A tow robot's jaw is shut by a bell crank made of two equal plates side by side. Design the plate; 300 a year.
- Origin: the crank's pivot. Angles are counted from the direction in which the jaw shuts, positive upward, with the jaw nearly open.
- Pivot: a hub, 22 mm outside, which turns with the plates.
- Actuator: 8 mm pin, 50 mm from the pivot at 150°.
- Push rod to the jaw: 8 mm pin, 45 mm from the pivot at 245°.
- Force at the actuator's pin: 1,500 N when driving, 3,000 N when its screw holds against a cart that runs up; the plates share it.
- A 12 mm inductive sensor looks at the outer side of one plate, 30 mm from the pivot at 345°. It must see the plate when the jaw is shut on nothing (push-rod arm at 331°), and not with a 20 mm frame gripped (312°).

The plate is a lever and also a sensor's target, so steel is needed, and the width of the push-rod arm is not free. I make both arms 20 mm wide with round ends. With the jaw shut on nothing, the arm's edge passes 2.7 mm beyond the sensor's middle and covers about 78 % of its face. At 312° the edge is just clear of the face. A wider arm would show up with a thin frame in the jaw.

I laser-cut it from 4 mm S235. Each plate takes half the force. At 1,500 N a bare arm would see 1,500 × 39 mm / 267 mm³ = 219 MPa beside the hub, too near the yield of 235. So the triangle between the two pins stays filled, on the side away from the sensor.

The hub's hole is 22.2 mm, with about 5 mm of plate round it for the weld. The 8 mm eyes are reamed in line after welding, so that the pins pass both plates freely. The program draws them at their finished size; the laser must cut them at 7.7 mm, to leave the reamer some stock.

The part in CadQuery (millimetres):

```python
"""Crank plate."""

import math
import cadquery as cq

SHOULDER_D = 8
PLATE = 4  # thickness
CRANK_IN = (50, 150)
CRANK_OUT = (45, 245)
CRANK_HUB_D = 22


def polar(r, angle, x=0, y=0):
    return x + r * math.cos(math.radians(angle)), y + r * math.sin(math.radians(angle))


CRANK_EYES = [polar(*CRANK_IN), polar(*CRANK_OUT)]


def make_crank_plate():
    plate = cq.Workplane("XZ").circle(CRANK_HUB_D / 2 + 5).extrude(PLATE)
    for length, angle in (CRANK_IN, CRANK_OUT):
        arm = (
            cq.Workplane("XZ")
            .pushPoints([polar(length / 2, angle)])
            .slot2D(length + 20, 20, angle)
            .extrude(PLATE)
        )
        plate = plate.union(arm)
    web = cq.Workplane("XZ").polyline([(0, 0), *CRANK_EYES]).close().extrude(PLATE)
    return (
        plate.union(web)
        .pushPoints([(0, 0)])
        .circle(CRANK_HUB_D / 2 + 0.1)
        .cutBlind(PLATE)
        .pushPoints(CRANK_EYES)
        .circle(SHOULDER_D / 2)
        .cutBlind(PLATE)
    )


result = make_crank_plate()
```
